Each locking lever of a hose coupler turns on one of these, and we need 40,000 a year.

The pin crosses two aluminium ears, 30 mm over their outer faces. Each ear is 9.3 mm thick and has a hole reamed to 6.4 mm, with a small countersink outside. Between them sits a steel lever 10.4 mm wide in a gap of 11.4 mm; its hole is 6.5 mm and it must turn freely.

The lever pushes on the pin with 2.3 kN in work and 3.1 kN during a pressure test, spread over its width. The pin goes in from one side and must then stay put for the coupler's life, through vibration, rain and diesel. Nothing may stand proud of the ears, since hoses and gloves rub past.

A plain headless pin, 30 mm long, ends flush with both ears. Its 6.4 mm shank is a push fit in them and leaves the lever 0.1 mm of play.

Bending decides the strength. Each ear bears hardest at its inner edge, so its push is taken a third of the way in, at 3.1 mm. The gap adds 0.5 mm and a quarter of the lever's width 2.6 mm. Half of 2.3 kN on this arm of 6.2 mm gives about 280 MPa, and the test load about 370 MPa. Soft 304 stainless steel yields at about 215 MPa and could stay bent, so the pin must be made from hard-drawn 304 wire that yields at 500 MPa or more. Shear is only 36 MPa.

To hold it, the last 7 mm carry a straight knurl of 20 grooves, 6.6 mm over the crests, which bites into the softer aluminium. The ear is 9.3 mm thick, so the knurl never reaches the lever. The plain end enters first and passes both holes without scoring them. Both ends have 0.4 mm chamfers as a lead-in.

The blank is cropped from wire and its ends are formed in one blow, which suits the number and wastes no bar. The knurl is then rolled on: its grooves run 0.18 mm deeper than the shank's surface, so the shank could not pass the ridges of a solid die.

CAD program (OpenSCAD, mm):

```openscad
/* Pivot pin. */

$fn = 96;

EAR_W = 30;
PIN_D = 6.4;
KNURL_D = 6.6;
KNURL_L = 7;
PIN_CHAMFER = 0.4;
KNURL_TEETH = 20;
KNURL_GROOVE = 0.4;
eps = 0.01;

module pin_profile(knurl_d = KNURL_D) {
    polygon([
        [0, 0],
        [PIN_D / 2 - PIN_CHAMFER, 0],
        [PIN_D / 2, PIN_CHAMFER],
        [PIN_D / 2, EAR_W - KNURL_L - PIN_CHAMFER],
        [knurl_d / 2, EAR_W - KNURL_L],
        [knurl_d / 2, EAR_W - PIN_CHAMFER],
        [knurl_d / 2 - PIN_CHAMFER, EAR_W],
        [0, EAR_W]
    ]);
}

module pin() {
    rotate_extrude()
        pin_profile();
}

// straight knurl
module grooves() {
    for (i = [0 : KNURL_TEETH - 1])
        rotate([0, 0, i * 360 / KNURL_TEETH])
            translate([KNURL_D / 2, 0, EAR_W - KNURL_L])
                cylinder(d = KNURL_GROOVE * sqrt(2), h = KNURL_L + eps, $fn = 4);
}

difference() {
    pin();
    grooves();
}
```
